A mechanic checks the fuel level of a carburetor by opening a hole in the side of the bowl and looking whether petrol just reaches it; this part closes that hole. The hole has a 5/16-24 thread through a zinc wall about 4.5 mm thick, and a flat 12 mm spot face outside. A fibre washer, 8 x 11.5 mm and 0.71 mm thick when squeezed, seals on that face. Inside, a float moves close by, so nothing should reach far into the bowl. The fuel has no pressure but splashes, and the plug is opened many times with an ordinary screwdriver. We need 60,000 a year.

Repeated opening decides the material: brass doesn't rust into the zinc wall, and it turns quickly from bar with its thread.

The head is 11.4 mm wide, which covers the washer almost to its edge and is narrower than the 12 mm spot face. That face is sunk only about 0.4 mm, so the 0.71 mm washer holds the head just outside it. It is 2 mm thick. The screwdriver slot is 1.2 mm wide and 1.2 mm deep, so 0.8 mm of metal remains under it.

Below the head I turn a relief, 1.6 mm long and 6.4 mm in diameter. Without it the thread would run out in a partial turn under the head, and the plug could jam before it squeezed the washer. Three turns of full thread follow, enough for a plug that only compresses a small washer. The shank is 5.5 mm long; less the washer, it reaches 4.8 mm into the wall and ends nearly flush inside, away from the float. A bevelled tip helps it to start straight.

The model, in OpenSCAD:

```openscad
// Sight plug.

$fn = 96;

sight_thread = [7.938, 1.058];
sight_plug = [
    [3.3, -5.5],
    [sight_thread[0] / 2, -4.8],
    [sight_thread[0] / 2, -1.6],
    [3.2, -1.6],
    [3.2, 0],
    [5.7, 0],
    [5.7, 2]
];
// screwdriver slots
slot_w = 1.2;
slot_deep = 1.2;

// Closes a profile along its axis.
function solid(profile) = concat(
    [[0, profile[0][1]]],
    profile,
    [[0, profile[len(profile) - 1][1]]]
);

profile = sight_plug;

module screw() {
    rotate_extrude()
        polygon(solid(profile));
}

module slot() {
    translate([0, 0, profile[len(profile) - 1][1]])
        cube([20, slot_w, 2 * slot_deep], center = true);
}

difference() {
    screw();
    slot();
}
```
